A ball-screw slide needs a piece to close the far end of its steel rail and support the free end of the screw. Positions are from the screw axis, 32 mm above the rail's underside, and from the rail's end face.

- Rail: M5 threads 37.5 mm to each side, 10 and 27 mm below the axis.
- Bearing: 22 mm outside, 7 wide, lying 0.5 to 7.5 mm out from the rail. It must slide endwise by 0.5 mm. A retaining ring, 15 mm across, follows it; the shaft ends at 9.5 mm.
- The screw sets the bearing's position at assembly; allow 0.2 mm of adjustment.
- Two bumpers, 23.5 mm to each side and 6 above: feet 17.3 mm across, length 14, standing out 5. Together they push with 4 kN.
- A grease nipple, 8.1 mm across, 17 above, can enter 8.4 mm.
- Cover: underside 27.5 mm above, 85.4 between its skirts, two M4 screws 37 to each side, 7 mm out.
- 500 a year, dry indoor use.

Almost everything here opens toward the rail, so I make one 12 mm plate of 6061, milled and anodised. The bearing bore and the face that lies on the rail are cut in one set-up, which keeps them square.

The bearing can slide 0.8 mm outward, until the shaft end touches, in a 22 mm bore 8.5 deep. Behind it a 16 mm recess reaches 10.3 mm, clear of the ring and the shaft end, and leaves 1.7 mm of wall. That keeps the outside closed.

The bumper pockets are 17 mm wide, so the feet press in, and 9 deep, so 5 mm stands out. The nipple gets a pocket 8.5 wide and 9 deep.

Four 5.5 mm holes give the M5 screws 0.25 mm of float for lining up. Their heads sit 6 mm deep in recesses that open to the sides. The bumpers push above the screws, so the plate tries to pivot on its lower edge: the upper two screws take up to 4 x 37.5/21.5 = 7 kN, or 3.5 kN each. The plate is 85 wide, to pass between the skirts, and starts 0.5 above the rail's underside, so it never touches the bed.

The part in build123d (millimetres):

```python
"""End plate. The origin lies on the screw's axis at the rail's end face; Z points away from the rail, Y up.

END_SCREW_Z, SUPPORT_BOTTOM and SUPPORT_TOP are heights above the rail's underside.
"""

import math
from build123d import *

METRIC = {2.5: (0.45, 2.9, 4.5, 2), 3: (0.5, 3.4, 5.5, 2.5), 4: (0.7, 4.5, 7, 3), 5: (0.8, 5.5, 8.5, 4), 6: (1, 6.6, 10, 5)}
EDGE = 0.5  # edge break and lead-in chamfer
END_SCREW_Y = 37.5
END_SCREW_Z = (5, 22)
AXIS_Z = 32  # of the screw, above the rail's underside
POST_Y = 23.5
POST_Z = 6
PORT_Z = 17
SUPPORT_W, SUPPORT_BOTTOM, SUPPORT_TOP = 85, 0.5, 59.5
END_PLATE_T = 12
RECESS_D, RECESS_DEPTH = 10, 6  # side-breaking counterbores
FAR_BEARING, FAR_SEAT, FAR_ROOM_D, FAR_ROOM = (8, 22, 7), 8.5, 16, 10.3  # 608 in an H7 bore, free to float
NIPPLE_ROOM = (8.5, 9)  # takes the grease nipple when the bumper gives
BUMPER_L = 14
BUMPER_OUT = 5
BUMPER_POCKET_D = 17
BUMPER_POCKET = BUMPER_L - BUMPER_OUT
COVER_SCREW_X, COVER_SCREW_Y, COVER_THREAD = (-7, 646), 37, 9.5  # M4
SIDES = (-1, 1)
DOWN = (Align.CENTER, Align.CENTER, Align.MAX)
END_SCREWS = [(s * END_SCREW_Y, z - AXIS_Z) for s in SIDES for z in END_SCREW_Z]
POSTS = [(s * POST_Y, POST_Z) for s in SIDES]


def sideways(way, x, y, z):
    """A plane along the rail, which looks along +y or -y."""
    return Plane(origin=(x, y, z), x_dir=(-way, 0, 0), z_dir=(0, way, 0))


def underside(x, y, z=0):
    return Plane(origin=(x, y, z), x_dir=(1, 0, 0), z_dir=(0, 0, -1))


def core_d(d):
    return round(d - METRIC[d][0], 2)


def drilled_depth(d, thread):
    return thread + 2.5 * METRIC[d][0]


def blind(d, depth):
    Cylinder(d / 2, depth, align=DOWN, mode=Mode.SUBTRACT)


def tapped(d, thread):
    blind(d, thread)
    blind(core_d(d), drilled_depth(d, thread))


def mouth(d, size=EDGE):
    Cone(d / 2, d / 2 + size, size, align=DOWN, mode=Mode.SUBTRACT)


def seat(d, depth):
    """A bore with a lead-in."""
    blind(d, depth)
    mouth(d)


def support_outline(top):
    with BuildSketch() as outline:
        with Locations((0, (SUPPORT_BOTTOM + top) / 2 - AXIS_Z)):
            Rectangle(SUPPORT_W, top - SUPPORT_BOTTOM)
    return outline.sketch


def support_recesses():
    """The screw heads' recesses: the upper ones open to the side, the lower ones to the side and the base."""
    r = RECESS_D / 2
    with BuildSketch() as recesses:
        for x, y in END_SCREWS:
            drop = RECESS_D if y + AXIS_Z == END_SCREW_Z[0] else 0
            with Locations((x + math.copysign(r, x), y - drop / 2)):
                if drop:
                    RectangleRounded(2 * RECESS_D, RECESS_D + drop, r)
                else:
                    SlotOverall(2 * RECESS_D, RECESS_D)
    return recesses.sketch


def support_holes(length, cover_screw):
    """Holes for the rail's screws, pockets for the bumpers, and threads for the cover."""
    with Locations(*[(x, y, length) for x, y in END_SCREWS]):
        blind(METRIC[5][1], length)
    with Locations(*[underside(x, y) for x, y in POSTS]):
        seat(BUMPER_POCKET_D, BUMPER_POCKET)
    with Locations(*[sideways(1, s * COVER_SCREW_Y, SUPPORT_TOP - AXIS_Z, cover_screw) for s in SIDES]):
        tapped(4, COVER_THREAD)


with BuildPart() as plate:
    extrude(support_outline(SUPPORT_TOP), amount=END_PLATE_T)
    extrude(Plane.XY.offset(END_PLATE_T) * support_recesses(), amount=-RECESS_DEPTH, mode=Mode.SUBTRACT)
    chamfer(plate.faces().sort_by(Axis.Z)[-1].edges(), EDGE)
    support_holes(END_PLATE_T, -COVER_SCREW_X[0])
    with Locations(underside(0, 0)):
        seat(FAR_BEARING[1], FAR_SEAT)
        blind(FAR_ROOM_D, FAR_ROOM)
    with Locations(underside(0, PORT_Z)):
        blind(*NIPPLE_ROOM)

result = plate.part
```
